The forearm joint of a robot is driven by a belt, and cables run straight through the middle of its reducer. We need the driven pulley, with a clear hole for them.

The reducer's input hub is 32 mm across and ends in a flat face, our datum, with six M3 threads on a 25.5 mm circle. The reducer's body begins 7 mm behind that face. In front of it a fixed shield stands at 7 mm, screw heads included. A cable tube, 17.5 mm across, passes through the centre. The belt has round teeth (HTD) at 3 mm pitch and is 6 mm wide; its middle runs exactly over the datum. The pulley needs 42 teeth, turns at up to 4,100 rpm and carries 1.4 N m at peak. Belt dust must not get worse with age. Quantity: 1,000 a year.

Forty-two teeth at 3 mm pitch give a pulley 39.3 mm across the tips, and the hub inside it is already 32 mm. The pulley is therefore a thin cap over the hub's end. It reaches 4 mm over the hub and 4 mm beyond it, which puts the belt's middle on the datum and makes the face 8 mm wide for a 6 mm belt.

Below the grooves 2.4 mm of wall is left. The peak pull is 1.4 / 0.020 = 70 N, which that carries easily. A 32.02 mm counterbore centres the pulley, and six 3.4 mm holes take button screws, whose 1.65 mm heads end 1.35 mm short of the shield. The 19 mm bore clears the cable tube by 0.75 mm.

It is turned from 6061-T6 and its grooves are milled. The tooth tips have a 0.3 mm radius, and the part is tumbled and anodised, so that no sharp or soft edge wears the belt.

The part in build123d (millimetres):

```python
"""J4 hollow pulley."""

import math
from collections import namedtuple
from build123d import *

def polar(centre, radius, angle):
    return centre[0] + radius * math.cos(math.radians(angle)), centre[1] + radius * math.sin(math.radians(angle))


PLAY = 0.04
CLEAR = {2: 2.4, 2.5: 2.9, 3: 3.4, 4: 4.5, 5: 5.5, 10: 12}
Reducer = namedtuple("Reducer", "od flange pcd count screw body depth face length bore shaft output out_pcd out_count out_screw hub hub_pcd grams")
SIZE_17 = Reducer(84, 7, 74, 12, 3, 64, 28.5, 20, 56.5, 19, 24, 54, 40, 12, 3, 32, 25.5, (680, 200, 120))
Belt = namedtuple("Belt", "pitch width teeth driven driver angle")
BELT_4 = Belt(3, 6, 76, 42, 28, 77)
Tooth = namedtuple("Tooth", "land back groove depth tip face flange hub screw")  # tip: the radius from a pulley's rim into its grooves
HTD = {5: Tooth(0.57, 1.2, 3.1, 2.2, 0.45, 11, 1.5, (26, 8), 4), 3: Tooth(0.38, 0.8, 1.9, 1.3, 0.3, 7, 1, (17, 7), 3)}
SLEEVE_4 = (4, 4)


def pitch_radius(belt, teeth):
    return teeth * belt.pitch / (2 * math.pi)


def level(z, at=(0, 0), facing=1):
    return Location(Plane((*at, z), x_dir=(1, 0, 0), z_dir=(0, 0, facing)))


def ring(frame, pcd, count, start=0):
    return [frame * Pos(*polar((0, 0), pcd / 2, start + 360 * k / count)) for k in range(count)]


def rod(frame, d, a, b):
    """A round from a to b along the frame's z."""
    return Solid.make_cylinder(d / 2, abs(b - a)).moved(frame * Pos(0, 0, min(a, b)))


def prism(face, frame, a, b):
    """A flat outline, laid in the frame and drawn from a to b along its z."""
    return Solid.extrude(face.moved(Pos(0, 0, a)), (0, 0, b - a)).moved(frame)


def spun(points):
    """A round from its half section (diameter, z)."""
    return Solid.revolve(Face(Wire.make_polygon([(d / 2, 0, z) for d, z in points])), 360, Axis.Z)


def cut(*tools):
    add([solid for tool in tools for solid in (tool if isinstance(tool, list) else [tool])], mode=Mode.SUBTRACT)


def drilled(places, d, depth, above=0.6):
    return [rod(place, d, -depth, above) for place in places]


def stepped(*steps):
    """A profile from steps (diameter, from, to)."""
    return [point for d, a, b in steps for point in ((d, a), (d, b))]


def broken(profile, way, size=0.3):
    """The same with its outside (way 1) or bore (way -1) edges chamfered, as lead-ins."""
    out, last = [], len(profile) - 1
    for k, (d, z) in enumerate(profile):
        mate, along = (profile[k - 1], 1) if k % 2 == 0 else (profile[min(k + 1, last)], -1)
        edge = min(size, abs(mate[0] - d) / 5 if 0 < k < last else size, abs(profile[k + along][1] - z) / 3)
        if k in (0, last) or way * (d - mate[0]) > 0:
            out += [(d - 2 * way * edge, z), (d, z + along * edge)][::along]
        else:
            out.append((d, z))
    return out


Turned = namedtuple("Turned", "outside bore")


def profile(outside, bore=(), lead=0.3, mouth=0.3):
    return Turned(broken(stepped(*outside), 1, lead), broken(stepped(*bore), -1, mouth) if bore else [])


def turned(shape):
    ends = [(0, shape.outside[-1][1]), (0, shape.outside[0][1])]
    return spun([*shape.outside, *(shape.bore[::-1] or ends)])


def tip_radius(belt, teeth):
    return round(pitch_radius(belt, teeth) - HTD[belt.pitch].land, 2)


def groove_form(belt, teeth):
    """One half of a pulley's groove on +x: the centres of its round bottom and of the radius at the tooth's tip, and where that radius meets the bottom and the rim."""
    tooth, rim = HTD[belt.pitch], tip_radius(belt, teeth)
    bottom, out, apart = Vector(rim - tooth.depth + tooth.groove / 2, 0), rim - tooth.tip, tooth.groove / 2 + tooth.tip
    x = (out ** 2 - apart ** 2 + bottom.X ** 2) / (2 * bottom.X)
    tip = Vector(x, math.sqrt(out ** 2 - x ** 2))
    return bottom, tip, bottom + (tip - bottom) * (tooth.groove / 2 / apart), tip * (rim / out)


def toothed(belt, teeth):
    """The section of an HTD pulley, its first groove on +x."""
    tooth, (bottom, tip, flank, crest) = HTD[belt.pitch], groove_form(belt, teeth)
    half = [flank, tip + ((flank + crest) / 2 - tip).normalized() * tooth.tip, crest]
    pitch = [*(Vector(p.X, -p.Y) for p in half[::-1]), bottom - Vector(tooth.groove / 2, 0), *half, Vector(polar((0, 0), crest.length, 180 / teeth))]
    points = [p.rotate(Axis.Z, 360 * k / teeth) for k in range(teeth) for p in pitch]
    return Face(Wire([Edge.make_three_point_arc(points[k], points[k + 1], points[(k + 2) % len(points)]) for k in range(0, len(points), 2)]))


def hollow_pulley_profile(unit, belt, sleeve, over=0):
    return profile([(2 * (tip_radius(belt, belt.driven) + over), -sleeve[0], sleeve[1])], [(unit.hub + PLAY / 2, -sleeve[0], 0), (unit.bore, 0, sleeve[1])], 0.3 + over)


unit = SIZE_17
belt = BELT_4
sleeve = SLEEVE_4

with BuildPart() as pulley:
    add(turned(hollow_pulley_profile(unit, belt, sleeve, over=0.5)))
    add(prism(toothed(belt, belt.driven), Location(), -10, 10), mode=Mode.INTERSECT)
    cut(drilled(ring(level(sleeve[1]), unit.hub_pcd, 6), CLEAR[3], sleeve[1] + 0.5))

result = pulley.part
```
